A water jacket must be drained from its highest point, so that no air stays under the reactor's seals. The outlet, however, has to be at the bottom. This part joins the two. Heights are from the upper face of the bottom flange.

- Bottom flange: 8 mm thick, 12.7 mm hole
- Below the flange: a 12.7 mm weld end, at least 25 mm free
- Top ring: a blind hole of 14.5 mm on the same axis, from 104 to 151 mm
- A 6 mm drilling brings the water into that hole, its axis at 148 mm; it must stay open
- The ring is lowered over the part blind, late in assembly
- Water at 4 bar; 40 a year

The part is a 316L tube, 183 mm long with a 10 mm bore, turned to two diameters. The lower 38 mm are 12.7 mm, which gives the weld end and fits the flange. Above that it is 14 mm, and the step stands on the flange's upper face, so the height is set without measuring.

The top ends at 145 mm, level with the lower edge of the 6 mm drilling, which stays fully open. The bore has 79 mm² against the drilling's 28 mm², so the pipe does not throttle the flow.

A 1.5 mm chamfer leads the top into the 14.5 mm hole when the ring comes down. The 0.25 mm gap all round has 11 mm², so some of the water passes there from lower down. I accept that, because a seal there could not be reached once the jacket is welded.

CAD program (build123d, mm):

```python
"""Standpipe, drawn upward from its lower end: the bottom flange's upper face lies at z = 38.

FOOT_TOP, STUB_END and CROSSING_Z are heights above the reactor's underside, which lies 83 below that face.
"""

from build123d import *

FOOT_TOP = 83
STUB_END = 45
WATER_D = 12.7
WATER_BORE = 10
WATER_TUBE_D = 14
CROSSING_D = 6
CROSSING_Z = 231
CUT = Mode.SUBTRACT
STANDPIPE_TOP = CROSSING_Z - CROSSING_D / 2


def disc(d, zs, mode=Mode.ADD, at=((0, 0),), bore=0):
    with BuildSketch(Plane.XY.offset(zs[0])) as plan:
        with Locations(*at):
            Circle(d / 2)
            if bore:
                Circle(bore / 2, mode=CUT)
    extrude(plan.sketch, amount=zs[1] - zs[0], mode=mode)


with BuildPart() as pipe:
    disc(WATER_D, (0, FOOT_TOP - STUB_END), bore=WATER_BORE)
    disc(WATER_TUBE_D, (FOOT_TOP - STUB_END, STANDPIPE_TOP - STUB_END), bore=WATER_BORE)
    chamfer(pipe.edges().group_by(Axis.Z)[-1].sort_by(SortBy.RADIUS)[-1], 1.5)

result = pipe.part
```
